Each large joint of a robot arm needs a coupling from its gear to the next link. Datum: centre of the gear's output face, z toward the link.

The output is 76 mm across, with twelve M4 threads on a 57 circle and a 3 mm pin hole on that circle. Its input shaft, 35 across, turns inside and stands 1 proud. The fixed housing, 90 across, ends at z = −4. Keep the gear's grease in.

The link slides over with a 106 bore, its mouth at −6.3 and its shoulder at 6.5. Ten M4 countersunk screws, 12 long, come in radially at −0.5 with their heads at radius 57.8; a 3 mm pin at −2.3 sets the angle. A cable tube, 25 outside, must be held on the axis with its end at 8.5. A small cable saddle with an M3 screw needs a seat.

Peak torque is 204 N m and tilting about 140. Make 150 a year.

Everything here is concentric, so the flange is turned from 7075-T6 bar, whose strength suits short M4 threads in aluminium.

A recess 3.5 mm deep centres it on the gear's 76 mm output. Twelve screws pass a 6.5 mm plate; at peak each sees 204 / (12 × 0.0285) = 600 N. The outside is 105.9 mm, 0.1 under the link's bore, and the rim reaches back to −6.3 round the housing with 0.5 mm clear. That depth makes room for ten radial threads. The screws hold over 7.2 mm and take 204 / (10 × 0.053) = 385 N each.

A groove 1.15 mm deep in the gear face squeezes a 1.5 mm O-ring by 23 %. Inside it a relief clears the spinning shaft by 1 mm. The tube is bonded in a 25.04 mm bore against a lip. Two pressed pins fix the angle, and an M3 thread takes the saddle.

The O-ring alone does not keep in grease that creeps out along the shaft: the relief opens over the shaft's end into the 2 mm gap between its bore and the cable tube, and the twelve screw holes lie inside the O-ring. Nor does it hold grease that leaves between the turning output and the fixed housing: that gap opens outside the O-ring, where the rim stands 0.5 mm clear. So, before the flange is made, the gear's buyer is asked to order it with two seals at the output end: a lip seal on its 35 mm shaft, and one between the 76 mm output and the housing. Neither may stand out past the output's face or the housing's end, as the flange lies on the one and turns 0.5 mm off the other. Without both seals, the flange as drawn does not keep the grease in. The O-ring backs up the second seal: it stops grease that creeps round the output's edge before it reaches the screw holes.

The model, in CadQuery:

```python
"""Output flange 25. z = 0 is the seat of the gear's flange, 21 behind the gear's output face; +z points to the link."""

from math import cos, radians, sin, tan
import cadquery as cq

PITCH = {3: 0.5, 4: 0.7}
CLEAR = {4: 4.5}
RUN_OUT = 3  # pitches of drilled hole under a blind thread
GEAR_SCREWS = 12
JOINT_GAP = 1.2
BOND = 0.04  # glue gap on a diameter
SLIP = 0.04  # play of a pilot; half of it is added to this flange's recess
LEAD_IN = 0.5
CLOCK_PIN = (3, 8)
CLOCK_OUT = 3
CLOCK_ANGLE = 180
DOWEL_FIT = 0.03
CORD, CORD_GROOVE = 1.5, (2.1, 1.15)  # O-ring, and its groove's width and depth

# J1 to J3
r, skirt, m = 58, 13.5, 4
radial, radial_z, radial_screw = 10, 20.5, 12
hub_d, hub_play, plate = 106, 0.1, 6.5
body, out_z, shaft = 90, 21, 35
out_d, out_pcd, oring = 76, 57, 67
tube, tube_wall = 25, 1.5
mouth = skirt + JOINT_GAP
top = out_z + plate
tube_top = top + 2

SADDLE_TIE = 7.5
SADDLE_THREAD = 5.5


def turned(points):
    """An (r, z) outline revolved about z."""
    return cq.Workplane("XZ").polyline(points).close().revolve(360, (0, 0, 0), (0, 1, 0))


def tapped(m, deep):
    """The room of a blind thread that runs down from z = 0, with its drilled run-out."""
    core, floor = (m - PITCH[m]) / 2, deep + RUN_OUT * PITCH[m]
    return turned([(0, 1), (m / 2, 1), (m / 2, -deep), (core, -deep), (core, -floor), (0, -floor - core / tan(radians(59)))])


def reamed(d, deep):
    """The room of a blind pin hole that runs down from z = 0, with the end of its drilled pilot."""
    pilot = round(d) / 2 - 0.1
    return turned([(0, 1), (d / 2, 1), (d / 2, -deep), (pilot, -deep), (pilot, -deep - 1), (0, -deep - 1 - pilot / tan(radians(59)))])


def on_rim(tool, angle, z):
    """A tool set on the hub's rim, with its z pointing outward."""
    return (
        tool.rotate((0, 0, 0), (0, 1, 0), 90)
        .translate((hub_d / 2, 0, z))
        .rotate((0, 0, 0), (0, 0, 1), angle)
    )


def output_flange_outline():
    hub_r, tube_r = (hub_d - hub_play) / 2, (tube + BOND) / 2
    pilot, step = (out_d + SLIP / 2) / 2, out_z - 3.5
    lip, boss, crown = tube / 2 - tube_wall, tube / 2 + 3, tube_top + 1
    return [(lip + LEAD_IN, crown), (boss, crown), (boss, top), (hub_r - LEAD_IN, top), (hub_r, top - LEAD_IN), (hub_r, mouth),
            (body / 2 + 0.5, mouth), (body / 2 + 0.5, step), (pilot + LEAD_IN, step), (pilot, step + LEAD_IN), (pilot, out_z),
            (shaft / 2 + 1, out_z), (shaft / 2 + 1, out_z + 2), (tube_r + LEAD_IN, out_z + 2), (tube_r, out_z + 2 + LEAD_IN),
            (tube_r, tube_top), (lip, tube_top), (lip, crown - LEAD_IN)]


flange = turned(output_flange_outline())

# holes of the gear's output screws
flange = flange.cut(
    cq.Workplane("XY")
    .polarArray(out_pcd / 2, 0, 360, GEAR_SCREWS)
    .circle(CLEAR[m] / 2)
    .extrude(top + 1)
)

# O-ring groove
wide, deep = CORD_GROOVE
flange = flange.cut(
    cq.Workplane("XY", origin=(0, 0, out_z))
    .circle((oring + CORD + wide) / 2)
    .circle((oring + CORD - wide) / 2)
    .extrude(deep)
)

# radial screws
radial_thread = radial_screw - (r - hub_d / 2) + 1.5
screw = tapped(m, radial_thread)
for k in range(radial):
    flange = flange.cut(on_rim(screw, (k + 0.5) * 360 / radial, radial_z))

# pin to the gear
pin_angle = radians(CLOCK_ANGLE + 180 / GEAR_SCREWS)
flange = flange.cut(
    cq.Workplane("XY")
    .center(out_pcd / 2 * cos(pin_angle), out_pcd / 2 * sin(pin_angle))
    .circle((CLOCK_PIN[0] - DOWEL_FIT) / 2)
    .extrude(top + 1)
)

# radial pin
clock_hole = reamed(CLOCK_PIN[0] - DOWEL_FIT, CLOCK_PIN[1] - CLOCK_OUT)
flange = flange.cut(on_rim(clock_hole, CLOCK_ANGLE, mouth + 4))

# the screw of the tie saddle, between the output screws and the link's shoulder
flange = flange.cut(tapped(3, SADDLE_THREAD).translate((out_d / 2 + 3, -SADDLE_TIE, top)))

result = flange
```
